This plate collects 20 A from the last cell of a small water electrolyzer and takes it out to a cable.

Interfaces, from the centre of the layers, seen from the front:
- It lies between an insulated end plate, whose right edge is at x = 43.5, and a cell frame 81 × 94 mm with 8 mm corners.
- A mesh 46 × 31 mm presses on its middle and must find low contact resistance.
- Four fluid channels, 5 mm across, at (±15, ±25) end against it and must be closed.
- Ten sleeves of 7 mm at (±33, 0), (±33, ±28.2) and (±14, ±39.2), and a 3 mm pin at (-33, 14), pass through.
- An M6 screw at (49.5, -27) holds a ring lug under a 14 mm washer. Lug, washer and nut sit on the frame's side, the screw's bare 10 mm head on the end plate's. The cable pulls with 60 N along x.

It meets deionised water, oxygen at up to 5 bar and hydrogen at up to 35 bar, all at up to 70 °C. Nothing may reach past x = 65. We build 500 a year.

The plate must resist pure water, stay flat and conduct at its surface. Titanium grade 2 does the first, but its oxide skin is a poor contact, so the mesh area and the tab get a thin coat of platinum.

It is laser-cut from 1 mm sheet, with no bends or channels. The outline follows the frame. A tab 17 mm wide runs out to x = 57.5, wide enough for the 14 mm washer. It carries 20 / 17 = 1.2 A/mm². Beside the 6.5 mm hole 10.5 mm² remain, so a 60 N pull gives about 6 MPa. The tab's root has 1.5 mm fillets.

The washer must stay on the frame's side: it reaches in to x = 42.5, which clears the frame by 2 mm but would lap the end plate by 1 mm and make it live. The bare screw head ends at x = 44.5, 1 mm clear of the end plate.

Sleeve holes are 7.4 mm and the pin's is 3.4 mm: clearance only, as the clamped stack holds the plate. There are no holes at the four channels, so plain sheet closes them, backed by the end plate.

Sideways the tab is weak, with 9 mm free from the frame to the screw. The cable needs its own support.

The part in build123d (millimetres):

```python
"""Cathode plate."""

from build123d import *

SIDE_BOLT_X, SIDE_BOLT_PITCH = 33, 28.2
END_BOLT_X, END_BOLT_Y = 14, 39.2
SLEEVE_HOLE = 7.4
PIN_AT = (-SIDE_BOLT_X, 14)
PIN_HOLE = 3.4
PACK_W, PACK_H, PACK_R, SHEET_T = 81, 94, 8, 1
TAB_W, TAB_Y, TAB_END, TAB_R, TAB_ROOT_R = 17, 27, 57.5, 2, 1.5
LUG_X, LUG_HOLE = 49.5, 6.5
ACTIVE_H = 34
LAND_W = 1.3
MANIFOLD_D, BOSS_D = 5, 7
SEAT_W = 3.2
PORT_X, PORT_Y = 15, ACTIVE_H / 2 + LAND_W + SEAT_W + BOSS_D / 2
SIDE_BOLTS = [(x, row * SIDE_BOLT_PITCH) for x in (-SIDE_BOLT_X, SIDE_BOLT_X) for row in (-1, 0, 1)]
END_BOLTS = [(x, y) for y in (END_BOLT_Y, -END_BOLT_Y) for x in (END_BOLT_X, -END_BOLT_X)]
BOLTS = SIDE_BOLTS + END_BOLTS
WATER, OXYGEN, HYDROGEN, DRAIN = (-PORT_X, -PORT_Y), (PORT_X, PORT_Y), (-PORT_X, PORT_Y), (PORT_X, -PORT_Y)
PORTS = [WATER, OXYGEN, HYDROGEN, DRAIN]


def pack_outline():
    with BuildSketch() as outline:
        RectangleRounded(PACK_W, PACK_H, PACK_R)
    return outline.sketch


def layer(blank, port_hole=MANIFOLD_D, pin_holes=(PIN_AT,)):
    """The blank with its holes for sleeves and pin; the four channels get holes too, unless port_hole is None."""
    with BuildSketch() as outline:
        add(blank)
        for places, hole in ((BOLTS, SLEEVE_HOLE), (pin_holes, PIN_HOLE), (PORTS, port_hole)):
            if hole:
                with Locations(*places):
                    Circle(hole / 2, mode=Mode.SUBTRACT)
    return outline.sketch


tab_y = -TAB_Y
port_hole = None

with BuildSketch() as blank:
    add(pack_outline())
    with Locations((TAB_END / 2, tab_y)):
        Rectangle(TAB_END, TAB_W)
    fillet(blank.vertices().sort_by_distance((PACK_W / 2, tab_y, 0))[:2], TAB_ROOT_R)
    fillet(blank.vertices().group_by(Axis.X)[-1], TAB_R)
with BuildPart() as plate:
    extrude(layer(blank.sketch, port_hole), SHEET_T)
    with Locations((LUG_X, tab_y)):
        Hole(LUG_HOLE / 2)

result = plate.part
```
